Design the piece by which a welded steel bumper is screwed under a buggy's rear deck. The deck's tail is two aluminium arms, 4.8 mm thick, that reach from 19 to 48.5 mm on each side of the middle. Each has a clearance hole for an M4 screw, 30 mm out, and the screws come from above. Two stays of 7.94 mm steel tube run back to the bumper from 20 mm out on each side; their centres lie 5 mm below the deck, and they begin 8 mm behind the screws' line. A knock lifts or presses the bumper with up to 300 N, 64 mm behind the screws. Mechanics replace bent bumpers often. 600 a year.

A plain steel bar does this: the stays weld to its rear face and the screws go into its top. I take S235 flat bar, 15.875 x 9.525 mm, sawn to 92 mm. The rear face is 9.5 mm high, so a 7.94 mm tube lands wholly on it, but with only 1.0 mm to spare above and 0.6 mm below. A fillet to match the tube's 1.2 mm wall needs more, so the weld runs out over both edges; on top it is filed flush, so that the bar lies flat against the deck. The length covers both arms of the deck almost to their edges and ties them together across the gap.

The knock makes 300 x 64 = 19 N m. The bar tips over its edge, 7.9 mm from the screws, so each M4 screw pulls with about 1.2 kN, or 1.4 kN with the knock's own downward force, which it can carry. The threads are tapped right through the bar, so no loose nut has to be held under the car when a bumper is changed. They are masked during powder coating.

CAD program (build123d, mm):

```python
"""Bumper foot."""

import math
from build123d import *

X = Vector(1, 0, 0)
Y = Vector(0, 1, 0)
Z = Vector(0, 0, 1)
CUT = Mode.SUBTRACT


def rounded_path(points, radii, closed):
    """The straights and arcs through these corners."""
    edges, spans = [], []
    for k, (p, r) in enumerate(zip(points, radii)):
        if not r or not closed and k in (0, len(points) - 1):
            spans.append((p, None, p))
            continue
        a, b = (points[k - 1] - p).normalized(), (points[(k + 1) % len(points)] - p).normalized()
        half = math.radians(a.get_angle(b)) / 2
        spans.append((p + a * (r / math.tan(half)), p + (a + b).normalized() * (r / math.sin(half) - r), p + b * (r / math.tan(half))))
    for k, (start, middle, end) in enumerate(spans):
        if middle is not None:
            edges.append(Edge.make_three_point_arc(start, middle, end))
        following = spans[(k + 1) % len(spans)][0]
        if (closed or k < len(spans) - 1) and (following - end).length > 1e-6:
            edges.append(Edge.make_line(end, following))
    return Wire(edges)


def outline(corners, radius=0):
    """A sketch through corners (a, b) or (a, b, radius)."""
    return Face(rounded_path([Vector(*c[:2]) for c in corners], [c[2] if len(c) > 2 else radius for c in corners], True))


def rect(a0, a1, b0, b1, radius=0):
    return outline([(a0, b0), (a1, b0), (a1, b1), (a0, b1)], radius)


def disc(a, b, d):
    return Face(Wire.make_circle(d / 2, Plane((a, b, 0))))


def square_to(axis, level):
    """The sketch plane square to an axis: (y, z) across x, (x, z) across y, (x, y) across z."""
    return {"x": Plane.YZ.offset(level), "y": Plane.XZ.offset(-level), "z": Plane.XY.offset(level)}[axis]


def slab(axis, sketch, start, end, mode=Mode.ADD):
    """Extrudes one sketch, or several, along an axis."""
    faces = [square_to(axis, start).location * f for s in (sketch if isinstance(sketch, list) else [sketch]) for f in s.faces()]
    return extrude(faces, amount=abs(end - start), dir={"x": X, "y": Y, "z": Z}[axis] * math.copysign(1, end - start), mode=mode)


def seat(point, z=Z, x=None):
    """A place whose z axis points this way."""
    z = Vector(z).normalized()
    x = Vector(x) if x is not None else X if abs(z.X) < 0.9 else Y
    return Plane(Vector(point), x - z * x.dot(z), z).location


def drilled(points, way, d, depth):
    """Holes from these points, running that way."""
    extrude([seat(p, way) * disc(0, 0, d) for p in points], amount=depth, dir=way, mode=CUT)


REAR_BUMPER_SCREWS = [(699, y) for y in (-30, 30)]
FOOT_BAR = (15.875, 9.525)
FOOT_BAR_HALF = 46

with BuildPart() as foot:
    slab("y", rect(-FOOT_BAR[0] / 2, FOOT_BAR[0] / 2, -FOOT_BAR[1], 0), -FOOT_BAR_HALF, FOOT_BAR_HALF)
    drilled([(0, y, 0) for _, y in REAR_BUMPER_SCREWS], -Z, 4, FOOT_BAR[1])

result = foot.part
```
